Long quartz UV-C lamps stand upright round a mirrored column. Soft cushions hold their ends; we want a support partway up that catches the tube when somebody knocks it.

From the lamp's axis: the tube is 23 mm in diameter, and the column's flat face is 23 mm behind. There a 0.8 mm mirror skin covers the edge of an 8 mm thick plate, with an M3 thread at mid-thickness pointing at the lamp. The neighbouring lamps are 100 mm away.

To change a lamp, the technician lifts it 22 mm and takes it straight out, away from the column, so the support must let it slide and leave without force. It must never squeeze the glass. It sits in full 254 nm light against a hot tube, and should shade as little of the 930 mm glass as possible. 3,200 a year.

Most plastics turn brittle in 254 nm light. PTFE withstands it, takes the heat and is soft and slippery against quartz. It is milled from solid.

The clip is a fork, open to the outside. Its mouth is 23.3 mm wide all the way out, so the tube has 0.3 mm of play and nothing to snap past. The 3 mm jaws run straight for 6 mm beyond the tube's centre, then flare to lead the lamp in. They stop a sideways knock, while the end cushions keep the lamp from leaving.

At 8 mm high, the same as the plate behind, it shades under 1% of the glass. A 12 mm wide stem reaches back to the mirror. The M3 screw goes in through the empty mouth; its head sits in a 5.8 mm counterbore with 7 mm of PTFE under it, and ends 1.5 mm short of the glass.

The model, in build123d:

```python
"""Lamp clip."""

from build123d import *

LAMP_R = 131
LAMP_D = 23
MIRROR_R = 108
FORMER_T = 8
CLIP_SEAT = 7
CLIP_MOUTH = LAMP_D + 0.3
CLIP_BORE = 5.8
CLEAR = {3: 3.4, 4: 4.5, 5: 5.5, 6: 6.6, 8: 9}


def outline(points, radius=0):
    """A polygon with rounded corners; a point's third number is its own radius."""
    with BuildSketch(mode=Mode.PRIVATE) as sketch:
        Polygon(*[p[:2] for p in points], align=None)
        for p in points:
            if r := p[2] if len(p) > 2 else radius:
                fillet(sketch.vertices().sort_by_distance(p[:2])[0], r)
    return sketch.sketch


OUTWARD = Rot(0, 90, 0)


def clip_outline():
    """Two jaws with flared lips, on a stem that reaches the column. They back the tube against knocks and let it slide; its two cushions hold it."""
    r = CLIP_MOUTH / 2
    jaw = [(MIRROR_R - LAMP_R, 6), (-r - 2, 6, 2.5), (-7, r + 3, 10), (6, r + 3, 4), (11, r + 5, 0.8), (12.5, r + 2.5, 0.8), (6, r, 2), (0, r)]
    with BuildSketch() as sketch:
        add(outline([(x, -y, *radius) for x, y, *radius in jaw] + jaw[::-1]))
        Circle(r, mode=Mode.SUBTRACT)
    return sketch.sketch


with BuildPart() as clip:
    extrude(clip_outline(), FORMER_T)
    with Locations(Pos(0, 0, FORMER_T / 2) * OUTWARD):
        CounterBoreHole(CLEAR[3] / 2, CLIP_BORE / 2, LAMP_R - MIRROR_R - CLIP_SEAT)

result = clip.part
```
